One rod carries the thumb's push and twist through a pipette's volume screw, 50,000 a year. Heights are from the underside of the screw's top plug, which has a Ø3 bore 6 mm long and stops the rod's upward travel against 5 to 7 N. The screw has a hexagonal socket, 4.1 across flats, from −44 to −34, and a Ø4.8 bore between. A washer, Ø3 bore and 1.5 thick, is fixed on the rod with its underside at −46.5 and takes up to 35 N from the thumb when it lands. The rod goes on through a Ø4 magnet and pushes a piston head at −67.5. A plastic button grips the top, up to +31, in a hexagonal hole of 2.75 across flats, 7.7 deep, with a flat 0.9 from the axis. The rod slides 15.5 mm and turns the screw with 12 N mm.

Hexagon bar, 4 mm across flats, gives the driving part for nothing; both ends are turned down to Ø2.95. Stainless 303 cuts cleanly and needs no plating.

The hexagon is 45 mm long, from −45 to 0. Pushed down 15.5 mm, it still fills the whole socket, so the dial can be turned anywhere in the stroke. Its upper shoulder is the stop under the plug. Its lower shoulder backs the washer: the hexagon less the bore is about 6.8 mm², so 35 N is 5 MPa. The washer is pressed on a Ø3.03 seat, and the thumb's load pushes it against the shoulder, not off its fit.

The rod is 98.5 mm long in all. At the top a flat, 7.5 mm long, passes the twist from the button. A groove 1 mm wide and 0.25 mm deep lets the button's squeezed plastic close in and hold. The ends are chamfered 0.3 mm.

The part in OpenSCAD (millimetres):

```openscad
// Plunger. z runs up from the rod's lower end, 67.5 mm below the plug's underside.
// Sizes that end in _Z, and PLUNGER_TOP, are heights in the whole pipette, where the plug's underside is at 206.

$fn = 96;
eps = 0.01;

PIN_GROOVE = [3, 1, 0.25];  // from the pin's end, width, depth
PULL_PRESS = 0.03;
HEAD_Z = 137;
HEAD_T = 1.5;
PLUG_Z = 206;
PLUG_BORE = 3;
ROD_D = PLUG_BORE - 0.05;
HEX_AF = 4;
FLAT_X = 0.9;
FLAT_L = 7.5;
END_CHAMFER = 0.3;
PULL_Z = 159.5;
PULL_T = 1.5;
PULL_BORE = 3;
SEAT_D = PULL_BORE + PULL_PRESS;
SEAT_L = 2;
PLUNGER_Z = HEAD_Z + HEAD_T;
HEX_Z = PULL_Z + PULL_T;
PLUNGER_TOP = 237;

// What is turned off a pin that ends at that height, for a crush hole to close into.
module pin_groove(d, end) {
    back = PIN_GROOVE[0];
    width = PIN_GROOVE[1];
    depth = PIN_GROOVE[2];
    translate([0, 0, end - back])
        difference() {
            cylinder(r = d, h = width);
            translate([0, 0, -eps])
                cylinder(r = d / 2 - depth, h = width + 2 * eps);
        }
}

// A rod with both ends chamfered.
module rod(d, h, c) {
    rotate_extrude()
        polygon([
            [0, 0], [d / 2 - c, 0], [d / 2, c],
            [d / 2, h - c], [d / 2 - c, h], [0, h]
        ]);
}

length = PLUNGER_TOP - PLUNGER_Z;

difference() {
    union() {
        rod(ROD_D, length, END_CHAMFER);
        translate([0, 0, HEX_Z - SEAT_L - PLUNGER_Z])  // seat of the pull piece
            cylinder(d = SEAT_D, h = SEAT_L);
        translate([0, 0, HEX_Z - PLUNGER_Z])
            cylinder(d = HEX_AF / cos(30), h = PLUG_Z - HEX_Z, $fn = 6);
    }
    translate([FLAT_X + 1, 0, length])  // the button's flat
        cube([2, ROD_D, 2 * FLAT_L], center = true);
    pin_groove(ROD_D, length);
}
```
